Small seconds on a watch need an arbor that turns once a minute and comes out through the dial. Levels are in mm from the dial face, minus towards the back.

- Driven by a 60-tooth wheel, module 0.161, from -2.30 to -2.50, centres 5.46 apart, one turn in 7.5 minutes.
- Carries a brass wheel 0.20 thick, from -2.70 to -2.90, bore 0.70 with a flat 0.25 from the axis.
- Ruby bearings 0.4 thick, hole 0.35, inner faces at -2.10 and -3.80; end play 0.04 in all.
- Seconds hand: hole 0.27, from 1.10 to 1.30. Some hands have a pipe below.
- Torque 0.05 N mm. Fitting the hand can push it sideways with 1 N.
- The shop hobs module 0.3 and coarser, and moulds metal.
- 100,000 a year.

The speeds ask for 60/7.5 = 8 leaves. Module 0.161 is too fine for our hobs, so I mould the pinion in 420 stainless steel, with parallel-sided leaves 0.17 thick. Seat and pivots are then turned, and the piece is hardened and polished.

The leaves run from -2.20 to -2.70, with 0.1 or more to spare at each side of the driving wheel. Their lower end is the shoulder for the brass wheel, which is pressed on a 0.71 seat with a flat, so torque doesn't rest on friction alone.

Both pivots are 0.34. The upper one continues through the dial, and this is the weak place: 1 N at the hand, 2.9 from the jewel, gives 1 x 2.9/(π x 0.34³/32) = 750 MPa. Hardened steel stands that; soft steel would bend. From 0.4 up the arbor is 0.28, a press of 0.01 in the hand. That seat is 0.9 long, which leaves room for a pipe.

The model, in CadQuery:

```python
"""Fourth pinion."""

from math import atan2, cos, degrees, dist, hypot, radians, sin
import cadquery as cq


def polar(r, angle, about=(0, 0)):
    return about[0] + r * cos(radians(angle)), about[1] + r * sin(radians(angle))


PIVOT_PLAY = 0.01
SHAKE = 0.02
TIGHT = 0.01
PLATE_T = 2.1
FOURTH = (-10.2, 0)
THIRD = (-5.85, -3.3)
TRAIN_Z = -3.8
TRAIN_JEWEL = (1.2, 0.35)
TRAIN_PIVOT = TRAIN_JEWEL[1] - PIVOT_PLAY  # polished when hard
LEAF = (1.05, 0.65, 1.5)
THIRD_N = 60
FOURTH_LEAVES = 8
THIRD_M = 2 * dist(THIRD, FOURTH) / (THIRD_N + FOURTH_LEAVES)
WHEEL_T = 0.2
FOURTH_WHEEL_Z = -2.9
FOURTH_LEAVES_TOP = -2.2
SEAT_D = 0.7
SEAT_FLAT = 0.1
UPPER, LOWER, PIVOT_L, PIVOT_END = -PLATE_T - SHAKE, TRAIN_Z + SHAKE, 0.45, 0.04  # the arbors' shoulders; a pivot's length and end radius
SECONDS_HOLE = 0.27
HAND_T = 0.2
SECONDS_HAND_Z = 1.1
SECONDS_SEAT_Z = 0.4
FOURTH_ARBOR = [(SECONDS_HOLE + TIGHT, SECONDS_HAND_Z + HAND_T), (TRAIN_PIVOT, SECONDS_SEAT_Z),
                (SEAT_D + TIGHT, UPPER), (TRAIN_PIVOT, LOWER), (0, LOWER - PIVOT_L)]
FOURTH_PINION = dict(steps=FOURTH_ARBOR, leaves=FOURTH_LEAVES, module=THIRD_M, span=(FOURTH_LEAVES_TOP, FOURTH_WHEEL_Z + WHEEL_T),
                     seat=(FOURTH_WHEEL_Z + WHEEL_T, LOWER))


def turned(steps):
    """Revolves steps about the z axis."""
    points = [(d / 2, z) for (d, top), (_, end) in zip(steps, steps[1:]) for z in (top, end)]
    profile = [(0, steps[0][1]), *points, (0, steps[-1][1])]
    return cq.Workplane("XZ").polyline(profile).close().revolve(360, (0, 0, 0), (0, 1, 0))


def ogival(plane, count, module, form):
    """Draws watch teeth with ogival tips; one lies on +x. Flanks are parallel, for a stout root."""
    width, addendum, dedendum = (module * f for f in form)
    r = module * count / 2
    half, root = degrees(width / 2 / r), r - dedendum
    foot = half * r / root

    # the middle of a tip's arc, which leaves the flank at a tangent
    base, shoulder, tip = polar(root, foot), polar(r, half), (r + addendum, 0)
    flank = degrees(atan2(shoulder[1] - base[1], shoulder[0] - base[0]))
    chord = degrees(atan2(tip[1] - shoulder[1], tip[0] - shoulder[0]))
    reach = dist(shoulder, tip) / 2 / cos(radians(chord - flank) / 2)
    x, y = polar(reach, (flank + chord) / 2, about=shoulder)
    mid_r, mid = hypot(x, y), degrees(atan2(y, x))

    teeth = plane.moveTo(*polar(root, -foot))
    for k in range(count):
        a = 360 * k / count
        teeth = (
            teeth.lineTo(*polar(r, a - half))
            .threePointArc(polar(mid_r, a - mid), polar(r + addendum, a))
            .threePointArc(polar(mid_r, a + mid), polar(r, a + half))
            .lineTo(*polar(root, a + foot))
            .lineTo(*polar(root, a + 360 / count - foot))
        )
    return teeth.close()


def pinion(steps, leaves, module, span, seat):
    """An arbor with its leaves, and a seat whose flat drives the wheel."""
    # Rounds both ends of the arbor, so that they find their holes.
    arbor = turned(steps).edges("<Z or >Z").fillet(PIVOT_END)
    toothed = ogival(cq.Workplane("XY", origin=(0, 0, min(span))), leaves, module, LEAF).extrude(abs(span[1] - span[0]))
    flat = cq.Workplane("XY", origin=((SEAT_D + TIGHT) / 2 - SEAT_FLAT, 0, seat[1])).box(
        SEAT_D, SEAT_D, seat[0] - seat[1], centered=(False, True, False)
    )
    return arbor.union(toothed).cut(flat)


result = pinion(**FOURTH_PINION)
```
